Falling wrap, a swinging strap or a careless hand could damage the navigation laser on a pallet robot. Design its guard.

The laser scans all round, so whatever stands beside it costs sight; keep that small. Its dome is 44 mm across, centred on x 478, y 0, with its top at z 675 (x forward, z from the floor). The laser sits on a solid base whose rear face is at x 420, from z 575 to 612 and at least 96 mm wide. That face has two tapped M4 holes at y ±14, z 594.

Pallet loads come as near as x 410. The robot may be no higher than 800 mm. Reckon with a 200 N push at the guard's top, in any direction. Warehouse use, 200 a year.

A roof on a single post behind the laser blocks the least view. I bend both from one 48 mm wide strip of 5 mm S355, with an 8 mm inside radius. It is cut by laser, so the post can be shaped at no extra step.

The post lies on the base's rear face, from x 415 to 420, which leaves 5 mm to the load, and 2.8 mm at its two M4 button screws, whose heads are 2.2 mm high. The roof's top is at z 718, 38 mm clear above the dome, and it reaches forward to x 505, 5 mm past the dome's front at x 500. Its front corners are rounded to 18 mm. A roof that ended at x 495 would stop 5 mm short of the dome's front, and what falls there would strike the dome.

Beside the dome the post narrows to 24 mm. From the laser's axis, 58 mm away, it hides 23° instead of 45°. The roof still hides part of the view upward.

A 200 N push down on the roof's front edge bends the neck with 200 x 87.5 = 17.5 N m, or 175 MPa on 24 x 5 mm. A push backward puts 200 x 124 = 25 N m on 39 mm of net width at the screw holes: 153 MPa. Both are well within S355.

The part in CadQuery (millimetres):

```python
"""Laser hood."""

import cadquery as cq

HEIGHT = 718
CONSOLE_Z = 575
MAST_X = (420, 514)
MAST_Z = (593, 612)
HOOD_X, HOOD_W, HOOD_T, HOOD_SCREWS = 505, 48, 5, [(y, 594) for y in (-14, 14)]
CLEAR = {3: 3.4, 4: 4.5, 5: 5.5, 6: 6.6, 8: 9}


back = MAST_X[0] - HOOD_T
inside = 8  # bend radius
outside = inside + HOOD_T

hood = (
    cq.Workplane("XZ")
    .moveTo(HOOD_X, HEIGHT)
    .lineTo(back + outside, HEIGHT)
    .tangentArcPoint((back, HEIGHT - outside), relative=False)
    .lineTo(back, CONSOLE_Z)
    .lineTo(back + HOOD_T, CONSOLE_Z)
    .lineTo(back + HOOD_T, HEIGHT - outside)
    .tangentArcPoint((back + outside, HEIGHT - HOOD_T), relative=False)
    .lineTo(HOOD_X, HEIGHT - HOOD_T)
    .close()
    .extrude(HOOD_W / 2, both=True)
)

# a slim post, to shade the laser little
notch = (
    cq.Workplane("YZ", origin=(back, 0, 0))
    .polyline([(HOOD_W, MAST_Z[1]), (12, MAST_Z[1] + 40), (12, HEIGHT - 40), (HOOD_W, HEIGHT + 5)])
    .close()
    .extrude(HOOD_T)
    .edges("|X and <Y")
    .fillet(10)
)
screws = (
    cq.Workplane("YZ", origin=(back, 0, 0))
    .pushPoints(HOOD_SCREWS)
    .circle(CLEAR[4] / 2)
    .extrude(HOOD_T)
)
hood = hood.cut(notch).cut(notch.mirror("XZ")).cut(screws)
hood = hood.edges("|Z and >X").fillet(18)

result = hood
```
